When the cabin door of our delivery robot shuts, its upper flange lands on a rubber buffer. Design the piece that holds this buffer under the roof plate.

Take the plate's underside and the midpoint between two 5.5 mm holes as datum. The holes are 18 apart, in a line parallel to the shut door, and open from above; the plate is 3 mm thick. The door's flange is 2 mm thick, its middle lies 6 mm below the plate, and its edge stops 9 mm in front of the hole line. The self-adhesive buffer is 10 mm across and 3 mm thick. A plastic liner passes 15 mm below the plate.

A hand that leans on the shut door presses with up to 56 N. It is dry there. We fit one per robot, 2,000 a year.

The buffer takes 3 of the 9 mm, so the stop's face must stand 6 mm in front of the hole line. Its middle must lie 6 mm below the plate. A 12 x 12 mm square bar gives both with the holes on its centre line, and its face just holds the 10 mm buffer. It also stays 3 mm clear of the liner.

So I saw mild steel bar to 32 mm, drill and tap it, and plate it with zinc. No face needs milling.

Two M5 threads go right through. Screws from above reach 7 mm into them, and two of them keep the block from turning. The load is small: 56 N at 6 mm below the plate makes 0.34 N m. The length leaves 4.5 mm of steel between each thread and the bar's end.

The part in OpenSCAD (millimetres):

```openscad
// Door stop, built up from its lower face; the roof plate's underside lies at z = 12.

$fn = 96;

DOOR_STOP = [32, 12, 12];
DOOR_STOP_SCREWS = [[-9, 0], [9, 0]];
DOOR_STOP_TAP = 5;
eps = 0.01;

module taps(size, points, depth) {
    for (p = points)
        translate([p[0], p[1], -eps])
            cylinder(d = size, h = depth + 2 * eps);
}

difference() {
    translate([-DOOR_STOP[0] / 2, -DOOR_STOP[1] / 2, 0])
        cube(DOOR_STOP);
    taps(DOOR_STOP_TAP, DOOR_STOP_SCREWS, DOOR_STOP[2]);
}
```
